The rear lamp of a drone payload shines through this lens. It should look dark when off and shed rain and spray.

The housing's end wall is 2 mm thick and has a window of 30 × 7 mm with 2.5 mm corners. Take the wall's outer face as datum. The lens goes in from inside and is bonded there; inside there is room for 36 × 12 mm around the window's centre. It may stand out by up to 1.5 mm.

A lamp board of 12 × 11 mm is glued to the back of the lens, centred, with its lamp facing out. Its solder joints stand up to 0.3 mm proud, within 10 × 8 mm. There is no load beyond handling. We need 500 a year.

Smoked polycarbonate hides the lamp and takes knocks, and moulding gives the hollow shape in one shot. The lens is a plug on a flange. The plug measures 29.8 × 6.8 mm, 0.1 mm clear of the window all round, and stands 1.1 mm out with a 0.6 mm chamfer on its rim.

The flange, 33.5 × 11.5 × 1.3 mm, rests on the wall's inside. It gives the adhesive a land of 1.75 mm at the ends and 2.25 mm along the sides, so the bond also closes the window against spray.

From behind, the plug is hollow up to a 1.6 mm front, with sides of 1.2 to 1.4 mm. That makes room for the lamp and keeps the walls near one thickness. A recess of 10.5 × 8.5 mm, 0.4 mm deep, lets the board lie flat over its solder.

The model, in FreeCAD:

```python
"""Tail lens."""

import FreeCAD as App
import Part
from FreeCAD import Vector

WALL = 2
TAIL_LAMP = (30, 7)
TAIL_FLANGE = (33.5, 11.5, 1.3)


def rounded_box(width, height, radius, z):
    """A rounded rectangular wire, centred on the Z axis at height z."""
    x, y = width / 2 - radius, height / 2 - radius
    corners = [(x, y, 0), (-x, y, 90), (-x, -y, 180), (x, -y, 270)]
    arcs = [Part.makeCircle(radius, Vector(cx, cy, z), Vector(0, 0, 1), angle, angle + 90) for cx, cy, angle in corners]
    edges = []
    for i, arc in enumerate(arcs):
        edges += [Part.makeLine(arcs[i - 1].Vertexes[-1].Point, arc.Vertexes[0].Point), arc]
    return Part.Wire(edges)


def extruded(wire, amount):
    return Part.Face(wire).extrude(Vector(0, 0, amount))


(length, height), back = TAIL_LAMP, -WALL - TAIL_FLANGE[2]
flange = extruded(rounded_box(*TAIL_FLANGE[:2], 3, back), TAIL_FLANGE[2])

window = extruded(rounded_box(length - 0.2, height - 0.2, 2.4, -WALL), WALL + 1.1)
rim = [e for e in window.Edges if abs(e.CenterOfMass.z - 1.1) < 1e-4]
window = window.makeChamfer(0.6, rim)
lens = flange.fuse(window).removeSplitter()

hollow = Part.makeLoft([
    rounded_box(length - 2.8, height - 2.6, 1.2, back),
    rounded_box(length - 3, height - 2.8, 1.1, -0.5),
], True, True)
lens = lens.cut(hollow)
lens = lens.cut(extruded(rounded_box(10.5, 8.5, 1, back), 0.4))  # clears the lamp's solder

result = lens
Part.show(result)
```
